Flat arms stick out from the side of a machine bed and carry a cable tray. This piece props each arm from below.

- The arm is a flat steel bar, 60 wide and 8 thick, reaching 394 out from a box beam's upright face.
- Below the arm's underside the beam's face is flat for another 92, then rounds off.
- The tray rests on the arm from 186 to 394 out, held by screws from above at 240 and 340.
- Tray, cable chain and cables put 400 N on each arm, shared between those two screw lines. Nobody steps on it.
- The arm should not sag visibly.
- Indoors, dusty, painted with the bed.
- 13 to a machine, 520 a year.

Without a prop the bar would see 200 × 240 + 200 × 340 = 116 N m at the beam. That is 181 MPa in a 60 x 8 section, and the end would sag by some 9 mm. A triangular web underneath cures both.

I make it 220 long, which stops 20 short of the first screws. From there out the bare bar bears only 28 N m, or 44 MPa. At the beam the web is 85 deep, within the 92 of flat face available.

Both thin corners are cut off square to 12 mm lands, so the weld has something to end on instead of burning away a point. Thickness is 8, the same as the arm. It is laser-cut from S235 plate, needs no bending or drilling, and is welded to beam and arm before painting.

The model, in OpenSCAD:

```openscad
// Tray gusset.

$fn = 96;

TRAY_ARM_T = 8;
TRAY_GUSSET_L = 220;
TRAY_GUSSET_H = 85;
TRAY_GUSSET_LAND = 12;

module gusset() {
    linear_extrude(height = TRAY_ARM_T, center = true)
        polygon([
            [0, 0],
            [0, -TRAY_GUSSET_H],
            [TRAY_GUSSET_LAND, -TRAY_GUSSET_H],
            [TRAY_GUSSET_L, -TRAY_GUSSET_LAND],
            [TRAY_GUSSET_L, 0]
        ]);
}

gusset();
```
